- Holds a flooded thruster motor in the middle of its duct. Datum: a shoulder in the duct, z toward the intake.
- Duct: 80 mm bore, with four grooves 8.4 mm wide at 45, 135, 225 and 315 degrees. They are 41.2 mm deep from the axis and end on the shoulder. A 3 x 12 mm thread-forming screw comes in through each, its head at radius 46, z 6.
- Motor base: 30 mm across, from z 0 to 6, two M3 threads 23 mm apart.
- A 13 mm collar spins from z 7.1 to 13.1.
- A 38 mm nose cone closes the front, held by the base's two M3 x 20 screws, heads at z 21. It has a 14.6 mm spigot.
- The propeller's 38 mm hub turns 1 mm behind the shoulder.
- A 5 mm lead rises from the motor at radius 10.5 and leaves at 270 degrees, z 10.
- 50 N thrust either way, 0.44 N m. 100 a year.

Everything the motor pushes or twists goes through four arms that stand in the propeller's intake, so they must be slim as well as strong. Each is an ellipse, 10 mm along the flow and 4 mm across. With 12.5 N and its share of the torque, bending at the hub stays under 11 MPa, low for sintered PA12.

- The arms end in pads 8 mm wide and 12 mm long, which slide down the grooves to the shoulder. The shoulder takes thrust one way, the screws the other.
- The screws bite 7 mm into the pads.
- The hub is 38 mm across, flush with cone and propeller, and 16 mm long, which covers the collar. A 30.4 mm recess centres the base, and a 15 mm bore clears the collar and takes the cone's spigot.
- The lead lies in an open 6 mm slot, so it need not be threaded through.

The part in CadQuery (millimetres):

```python
"""Spider."""

import cadquery as cq

PLAY = 0.2
POD_D = 38
HUB_L = 16
ARM_ANGLES, PAD_R, PAD_W, PAD_L, PAD_SCREW_R = (45, 135, 225, 315), 41, 8, 12, 46
LEAD_Z = 10
LEAD_R = 10.5
LEAD_SLOT = 6
BASE_D, BASE_T, BASE_SCREW_R = 30, 6, 11.5
LOCK_D = 13
FORM_PILOT = 2.4

# One arm along +x: an elliptical spoke, its pad and the pad's screw pilot
pad = (
    cq.Workplane("XY")
    .center(PAD_R - 3, 0)
    .rect(14, PAD_W)
    .extrude(PAD_L)
    .edges("|Z")
    .fillet(3)
    .intersect(cq.Workplane("XY").circle(PAD_R).extrude(PAD_L))
)
pilot = (
    cq.Workplane("YZ", origin=(PAD_SCREW_R, 0, PAD_L / 2))
    .circle(FORM_PILOT / 2)
    .extrude(-13.5)
)
arm = (
    cq.Workplane("YZ", origin=(BASE_D / 2, 0, PAD_L / 2 + 0.5))
    .ellipse(2, PAD_L / 2 - 1)
    .extrude(PAD_R - BASE_D / 2 - 5)
    .union(pad)
    .cut(pilot)
)

spider = cq.Workplane("XY").circle(POD_D / 2).extrude(HUB_L)
for angle in ARM_ANGLES:
    spider = spider.union(arm.rotate((0, 0, 0), (0, 0, 1), angle))

# Recess for the base, lock hole and base screws
spider = (
    spider.cut(cq.Workplane("XY").circle(BASE_D / 2 + PLAY).extrude(BASE_T))
    .faces(">Z")
    .workplane(origin=(0, 0, 0))
    .hole(LOCK_D + 2)
    .pushPoints([(-BASE_SCREW_R, 0), (BASE_SCREW_R, 0)])
    .hole(3.4)
)

# An open slot from LEAD_R outward, which the lead drops into
lead_hole = cq.Workplane("XY", origin=(0, -LEAD_R, LEAD_Z + 3.5)).circle(7 / 2).extrude(-8)
lead_slot = (
    cq.Workplane("XZ", origin=(0, -LEAD_R, 0))
    .center(0, LEAD_Z / 2)
    .slot2D(LEAD_Z + LEAD_SLOT, LEAD_SLOT, 90)
    .extrude(12)
)
spider = spider.cut(lead_hole).cut(lead_slot)

result = spider
```
